- Closes the back of a bench robot's base and carries its connections. One per robot, 300 a year.
- Datum: middle of the base at bench level; x / height in mm.
- Base outline: ±280 wide from 39 to 120 high, ±272 from 20 to 39.
- M4 threads in the frame at ±262/32 and ±265/104, and in the floor's lip at ±120/35.
- Mains inlet at 210/70: body 27 x 31.5, M3 screws 40 apart across.
- Fan, 60 square, inside at 0/80: M4 on a 50 square. Fingers must not reach its blades.
- Air regulator at -215/95: 12 mm spigot, M4 threads 28 apart across.
- Two M12 cable glands at -90/70 and -60/76.
- Earth screw, M4, at 180/48.

Everything here is an opening in one flat face, so a laser cuts the whole panel in a single pass from 1.5 mm steel. It needs no folds: six screws along the frame and the floor's lip hold it flat.

The outline follows the base, with the step at 39 mm height, so nothing stands out at the sides.

The fan's grille is cut into the sheet itself, which saves a bought guard. Seven slots, each 4 mm wide, keep fingers out. They are 30 to 56 mm long to follow the round of the fan, and together leave about 1,240 mm² open.

The inlet's window is 27.5 x 32 mm with rounded corners. The glands get 12.3 mm holes and the regulator's spigot a 14 mm one.

Powder coating protects the panel against scratches and flux. It insulates too, so the place round the earth screw is kept bare.

The part in build123d (millimetres):

```python
"""Rear panel."""

from build123d import *

FRONT = (0, -1, 0)
BOTH = (-1, 1)
CUT = Mode.SUBTRACT
CLEARANCE = {3: 3.4, 4: 4.5, 5: 5.5, 6: 6.6, 8: 9}
BASE_HALF = 280
BASE_REAR = 283
DECK_Z = 120
BASE_Z, SKIRT_Z, SKIRT_HALF = 20, 39, 272  # the sides step in below the skirt's height
FLOOR_SCREWS = [(s * 120, 35) for s in BOTH]  # through the rear panel into the floor's lip
SHEET = 1.5
REAR_SCREWS = [(s * x, z) for s in BOTH for x, z in ((262, 32), (265, 104))]
INLET_AT, INLET_WINDOW, INLET_PITCH = (210, 70), (27.5, 32), 40  # IEC 60320 C14
FAN_AT = (0, 80)
FAN_PITCH = 50
REGULATOR_AT, REGULATOR_PITCH = (-215, 95), 28
GLAND_AT, SIGNAL_GLAND_AT, GLAND_HOLE = (-90, 70), (-60, 76), 12.3
PANEL_EARTH_AT = (180, 48)


def facing(at, out):
    return Plane(at, z_dir=out).location


def grid(pitch_x, pitch_y, z=0, at=(0, 0)):
    return [(at[0] + i * pitch_x / 2, at[1] + j * pitch_y / 2, z) for i in (BOTH if pitch_x else (0,)) for j in (BOTH if pitch_y else (0,))]


def upright(points, y):
    return [(x, y, z) for x, z in points]


def drill(points, out, d, depth, lead_in=0):
    """Holes sunk into the face that looks toward out."""
    with Locations(*[facing(p, out) for p in points]):
        Cylinder(d / 2, depth, align=(Align.CENTER, Align.CENTER, Align.MAX), mode=CUT)
        if lead_in:
            Cone(d / 2, d / 2 + lead_in, lead_in, align=(Align.CENTER, Align.CENTER, Align.MAX), mode=CUT)


def prism(plane, outline, length, r=0, mode=Mode.ADD):
    """A polygon drawn out along its plane's normal; a third number of a corner is its radius."""
    with BuildSketch(plane, mode=Mode.PRIVATE) as section:
        with BuildLine():
            Polyline(*[p[:2] for p in outline], close=True)
        make_face()
        for x, y, *own in outline:
            if radius := (own[0] if own else r):
                fillet(section.vertices().sort_by_distance((x, y, 0))[0], radius)
    extrude(section.sketch, amount=length, dir=plane.z_dir, mode=mode)


face = Plane.XZ.offset(-BASE_REAR - SHEET)
half = [(SKIRT_HALF, BASE_Z), (SKIRT_HALF, SKIRT_Z), (BASE_HALF, SKIRT_Z), (BASE_HALF, DECK_Z)]
with BuildPart() as panel:
    prism(face, half + [(-x, z) for x, z in half[::-1]], SHEET, 1)
    holes = [p[:2] for p in grid(FAN_PITCH, FAN_PITCH, 0, FAN_AT) + grid(REGULATOR_PITCH, 0, 0, REGULATOR_AT)]
    drill(upright(REAR_SCREWS + FLOOR_SCREWS + holes + [PANEL_EARTH_AT], BASE_REAR), FRONT, CLEARANCE[4], SHEET)
    drill(upright([p[:2] for p in grid(INLET_PITCH, 0, 0, INLET_AT)], BASE_REAR), FRONT, CLEARANCE[3], SHEET)
    drill(upright([GLAND_AT, SIGNAL_GLAND_AT], BASE_REAR), FRONT, GLAND_HOLE, SHEET)
    drill(upright([REGULATOR_AT], BASE_REAR), FRONT, 14, SHEET)
    with BuildSketch(face):
        with Locations(INLET_AT):
            RectangleRounded(*INLET_WINDOW, 2)
        for k, length in enumerate((30, 46, 54, 56, 54, 46, 30)):  # fan grille
            with Locations((FAN_AT[0], FAN_AT[1] + 7 * (k - 3))):
                SlotOverall(length, 4)
    extrude(amount=SHEET, mode=CUT)

result = panel.part
```
